Behind a wheelchair's headrest cushion, something has to join the cushion's board to the two steel posts that hold it up. The board has four M6 nuts; take their middle as datum, and they lie 35 mm above and below it and 62 mm to each side. The posts are 12 mm round tubes, 30 mm either side of the middle, and run straight from 72 mm below the datum to 58 mm above. The head may press back with 300 N, jolts included. The screws go in from behind with a hex key, and the board should lie flat on this piece. One chair needs one, so 400 a year.

A flat plate between board and posts does the job: the board lies on its front, and both posts are welded along its back. I laser-cut it from 3 mm S355, 98 × 152 mm, which leaves 14 mm from each screw's centre to the edge.

The load is small for a full plate, so three windows take weight out. One of 70 × 36 mm lies between the posts, and one of 46 × 24 mm lies between the screws on each side. What remains is a 25 mm band under each post, wide enough for its welds, and arms that lead out to the screws.

The weakest place is beside the middle window, where two strips of 14 × 3 mm remain. Half the load, 150 N, acts at the screws, 32 mm outside each post, and bends them with 4800 N mm: 114 MPa, about a third of yield. The 6.6 mm holes allow for some weld distortion.

CAD program (CadQuery, mm):

```python
"""Head plate. x runs up the posts and y across them; the middle of the four nuts is at x = 80, y = 0. The posts lie on the face z = 0, the board on z = 3."""

import cadquery as cq

SIDES = (-1, 1)  # either side of the middle
STRIP = 3
CLEAR = {3: 3.4, 4: 4.5, 5: 5.5, 6: 6.6, 8: 9, 10: 11}  # clearance holes
POST_Y = 30
HEAD_SCREWS = ((45, 115), 62)


def oblong(x0, x1, y0, y1, r):
    return (
        cq.Workplane("XY")
        .center((x0 + x1) / 2, (y0 + y1) / 2)
        .rect(x1 - x0, y1 - y0)
        .extrude(STRIP)
        .edges("|Z")
        .fillet(r)
    )


(low, high), y = HEAD_SCREWS

result = (
    oblong(low - 14, high + 14, -y - 14, y + 14, 10)
    .faces(">Z")
    .workplane(origin=(0, 0, 0))
    .pushPoints([(x, s * y) for x in (low, high) for s in SIDES])
    .hole(CLEAR[6])
)

# lightened
result = result.cut(oblong(low, high, 12 - POST_Y, POST_Y - 12, 8))
for s in SIDES:
    result = result.cut(oblong(low + 12, high - 12, s * (y - 7) - 12, s * (y - 7) + 12, 8))
```
